Two parallel rails stick out behind a robot, and a motor-driven leg rolls along them. Their free ends need tying together, and the leg needs an end stop there.

Measure from the plane of the rail ends, the rails' top and the line midway between them. The rails are 20 mm square V-slot, centred 67 mm to each side; the slots in their outer sides take M5 nuts. A toothed rack ends in the same plane, with pilot holes for 3.5 mm wood screws 24 mm to the right, 7 and 23 mm down. The rack's body runs forward from there, 15 to 32.7 mm to the right.

The leg has two posts, from 33 to 53 mm out on each side. They must stop 16 mm short of the rail ends. The leg's nearest lower wheel bolts, M5 with nuts 8 mm across, then lie 28 mm ahead of the rail ends and 30 mm down, and reach 87 mm out on each side. On the inner side of the left post sits a limit switch 6.4 mm thick. Its lever tip, 24 mm down, has to be pressed before the post stops.

The drive pushes with 80 N at most. Indoor use, one piece a year.

One printed PLA piece does all three jobs: it spaces the rails, holds the rack's end and stops the leg. It is a bar 10 mm thick and 30 mm high across the rail ends, with a cheek 5 mm thick and 23 mm long outside each rail. An M5 screw through each cheek into the rail's slot, 16 mm from the bar, fixes it; the hole 5 mm from the bar is a spare. The rack's two screws are countersunk in the bar.

Two blocks stand 16 mm forward from the bar, between the rails, and meet the posts. The right one is as wide as the post, 20 mm. The left one is 6.4 mm wider toward the middle, so the same face also presses the switch. Both are 25 mm high, because the lever's tip lies 24 mm down.

Over two contacts of 20 × 25 mm the 80 N makes 0.08 MPa. Bending loads the bar more: 40 N at each post, 34 mm inside the rail's outer side, makes 1,360 N mm. Where the countersinks leave 16 mm of the bar's height, that is 5.1 MPa. PLA bears about 50 MPa, so strength decides nothing here. Printed on its top edge, the bar, cheeks and stops are drawn as one continuous loop in each layer up to the stops' height, save where the screw holes break it, without support.

CAD program (CadQuery, mm):

```python
"""Rail cap. X is to the right from midway between the rails, Y forward, Z up from the rails' top. The rail ends lie at Y = -326."""

import cadquery as cq

CELL = 20
M5_CLEAR = 5.5
WOOD_D = 3.5
WOOD_CLEAR = 4
LIMIT_T = 6.4
LEG_Y = -268
LEG_OUT = 2
LEG_OVERRUN = 3
RAIL_X = 67
RAIL_L = 280
RAIL_START = -46
RAIL_END = RAIL_START - RAIL_L
CAP_T, CAP_H, CHEEK_T, CHEEK_L, CHEEK_SCREW, CHEEK_SPARE = 10, 30, 5, 23, 16, 5
RACK_X = 24
RACK_ROWS = (-7, -23)
POST_IN = 33
POST_OUT = 53
POST_Y = 37
BUFFER_H = 25


def slab(x0, x1, y0, y1, z0, z1):
    return cq.Workplane(origin=(x0, y0, z0)).box(x1 - x0, y1 - y0, z1 - z0, centered=False)


def make_rail_cap():
    out = RAIL_X + CELL / 2
    part = (
        slab(-out - CHEEK_T, out + CHEEK_T, RAIL_END - CAP_T, RAIL_END + CHEEK_L, -CAP_H, 0)
        .edges("|Z").edges("<Y").fillet(3)
        .cut(slab(-out, out, RAIL_END, RAIL_END + CHEEK_L, -CAP_H, 0))
    )

    # screw holes through both cheeks
    part = (
        part.copyWorkplane(cq.Workplane("YZ", origin=(out + CHEEK_T, 0, 0)))
        .pushPoints([(RAIL_END + y, -CELL / 2) for y in (CHEEK_SCREW, CHEEK_SPARE)])
        .hole(M5_CLEAR)
    )

    for x0, x1 in ((POST_IN, POST_OUT), (-POST_OUT, LIMIT_T - POST_IN)):  # hard stops for the posts; the left one also presses the limit switch
        part = part.union(slab(x0, x1, RAIL_END, LEG_Y - LEG_OUT - LEG_OVERRUN - POST_Y, -BUFFER_H, 0))

    # countersunk screws into the rack's end
    return (
        part.copyWorkplane(cq.Workplane("XZ", origin=(0, RAIL_END - CAP_T, 0)))
        .pushPoints([(RACK_X, z) for z in RACK_ROWS])
        .cskHole(WOOD_CLEAR, 2 * WOOD_D, 90, depth=CAP_T)
    )


result = make_rail_cap()
```
